- Turning body of a pan-tilt camera head on a fire robot; it houses the tilt drive and electronics.
- Datum: top face of the fixed base, on the pan axis; mm.
- From that face a fixed neck, 127 in diameter, rises 13. The column turns round it without touching, and must keep spray out of the gap.
- Inside: a floor disc, 129.8 in diameter and 10 thick, with its underside at 55. A bracket on it reaches 63.3 from the axis, and up to 288.
- The tilt axis crosses at 168. Two bearing hubs with 58 spigots enter there, one from each side.
- A screw cap, M132 × 1.5, closes the top. It reaches 17 in, with an O-ring 3 to 6 below its shoulder.
- Two camera housings, about 7 kg each, hang from the hubs; their tubes begin 93 from the axis.
- IP65, outdoors, soot and hose water. 100 a year.

The bracket's 63.3 mm reach asks for a bore of 130 mm. With a 4 mm wall the column is 138 mm across, 24 mm clear of the camera tubes. The wall has to be that thick for the cap: under the M132 thread 3 mm remain.

The lower rim hangs 2 mm above the base and overlaps the neck by 11 mm, with 1.5 mm of air all round. Spray would have to climb to get in, and nothing rubs. A hose jet can still drive water up the gap, as far as the floor disc. The disc's weld, run all round, and sealant on its screws keep that water from the electronics; the lip seal on the pan spindle, under the disc, keeps it from the bearings and the base. The top lies at 307, so the cap's 17 mm end just above the bracket.

The mouth opens to 134.6 mm and narrows over 3 mm to a smooth 132.4 mm land, so the O-ring slides in without being cut by the thread behind it. One 58.1 mm cross-hole through both walls places the two hubs. Their spigots have 0.1 mm of play in it and the welds pull, so both bearing seats are bored in one pass after welding.

Stainless 304 welds to floor and hubs, and can be polished, so soot washes off. It is turned from thick tube, then cross-bored.

CAD program (build123d, mm):

```python
"""Column. z = 0 is the ground under the robot, on the pan axis; the top face of the fixed base lies at z = 945."""

from build123d import *

COLUMN_D = 138
COLUMN_Z = (947, 1252)
TILT_Z = 1113
TILT_HUB = (58, 62, 52)
RING_LEAD = (2.2, 3)  # an O-ring's lead-in of 20 degrees: so much wider, and so long
ON = (Align.CENTER, Align.CENTER, Align.MIN)


def face(origin, normal, x=None):
    return Plane(origin, x_dir=x or ((0, 1, 0) if abs(normal[0]) > 0.99 else (1, 0, 0)), z_dir=normal)


def turned(profile, plane=Plane.XY, mode=Mode.ADD):
    """Revolves (diameter, z) corners about the plane's normal; a third number chamfers that corner."""
    corners, points = [Vector(p[0] / 2, p[1]) for p in profile], []
    for k, p in enumerate(profile):
        sides = (corners[k - 1], corners[(k + 1) % len(corners)])
        points += [corners[k] + (q - corners[k]).normalized() * p[2] for q in sides] if len(p) > 2 else [corners[k]]
    with BuildSketch(Plane(plane.origin, x_dir=plane.x_dir, z_dir=-plane.y_dir)) as half:
        Polygon(*points, align=None)
    revolve(half.sketch, Axis(plane.origin, plane.z_dir), mode=mode)


def rod(d, z0, z1, plane=Plane.XY, at=((0, 0),), mode=Mode.ADD):
    with Locations(plane.offset(z0)), Locations(*at):
        Cylinder(d / 2, z1 - z0, align=ON, mode=mode)


CAP_GROOVE, CAP_DEPTH = (RING_LEAD[1], RING_LEAD[1] + 3), 17  # from a screw cap's shoulder
SEAL_LAND, SEAT_DEPTH = CAP_GROOVE[1] + 0.5, CAP_DEPTH + 2


def cap_seat(d, z, way):
    """A tube's mouth at z, from there inward: a lead-in and a land for the cap's O-ring, then the thread."""
    wider, long = RING_LEAD
    return [(d + 0.4 + wider, z), (d + 0.4, z + way * long), (d + 0.4, z + way * SEAL_LAND), (d, z + way * SEAL_LAND), (d, z + way * SEAT_DEPTH)]


low, high = COLUMN_Z
with BuildPart() as column:
    turned([(130, low, 0.8), (COLUMN_D, low, 0.8), (COLUMN_D, high), *cap_seat(132, high, -1), (130, high - SEAT_DEPTH)])
    rod(TILT_HUB[0] + 0.1, -80, 80, face((0, 0, TILT_Z), (0, 1, 0)), mode=Mode.SUBTRACT)

result = column.part
```
